- End piece of a digger's outrigger: it bites into soil and stops the machine from sliding toward its trench.
- Datum: the lowest point, on the ground.
- It is fixed to the upright end face of a square leg, 80 mm wide and 90 mm high, whose lower edge is 77 mm above the datum.
- If the other outrigger slips, this one holds all 8 kN of digging pull, which acts 30 degrees off the leg's heading.
- The operator, up to 100 kg, stands on it to press it in. The step must be outside the leg and no more than 250 mm up.
- Stones, mud and wet; 2,000 a year.

Biting and stepping can be done by one bent plate. It is laser-cut from 10 mm S235, and a single 90 degree bend of 12 mm inner radius on the brake separates spade from step.

The spade is a triangle, 245 mm wide at the root and 200 mm long, so it enters on a point. At the leg's lower edge it is still 97 mm wide, which leaves room for a weld beside the 80 mm tube. Square to the plate the pull is 8 × cos 30° = 6.9 kN. Spread over the free tip it acts about 26 mm below the leg: 6.9 kN × 26 mm on 97 x 10 mm is 111 MPa.

The step stands out 155 mm beyond the bend, with its top 222 mm above the point. 100 kg on its very edge gives about 37 MPa at the bend. The leg's weld starts 33 mm below the bend. The step also has an 18 mm hole.

The part in OpenSCAD (millimetres):

```openscad
// Outrigger foot, drawn lying down: the spade lies along +x, and the step is bent up from its root.
//
// In use +x points down. The datum is the spade's tip, at x = 200, and the leg meets the face z = 0.

$fn = 96;

PLATE_T = 10;
FOOT_W = 245;
FOOT_L = 155;
FOOT_R = 12;
FOOT_HOLE = 18;
FOOT_HOLE_AT = 35;
SPADE_L = 200;
SPADE_TIP = 4;

tip_x = SPADE_L - SPADE_TIP;
out = FOOT_R + PLATE_T;
eps = 1;

function arc(r, from, to, steps = $fn / 4) = [
    for (i = [0 : steps])
        let (a = from + (to - from) * i / steps)
            [r * cos(a), out + r * sin(a)]
];

// The spade's straight sides run tangent into its round tip
module outline() {
    hull() {
        translate([-out - eps, -FOOT_W / 2])
            square([out + eps, FOOT_W]);
        translate([tip_x, 0])
            circle(r = SPADE_TIP);
    }
}

// Side view of the bent plate, x across and z up
module bent_plate() {
    polygon(concat(
        arc(out, 270, 180),
        [[-out, out + FOOT_L], [-FOOT_R, out + FOOT_L]],
        arc(FOOT_R, 180, 270),
        [[SPADE_L + eps, PLATE_T], [SPADE_L + eps, 0]]
    ));
}

module foot() {
    intersection() {
        rotate([90, 0, 0])
            linear_extrude(height = FOOT_W + 2 * eps, center = true)
                bent_plate();
        translate([0, 0, -eps])
            linear_extrude(height = out + FOOT_L + 2 * eps)
                outline();
    }
}

difference() {
    foot();
    translate([-out - eps, 0, out + FOOT_L - FOOT_HOLE_AT])
        rotate([0, 90, 0])
            cylinder(d = FOOT_HOLE, h = PLATE_T + 2 * eps);
}
```
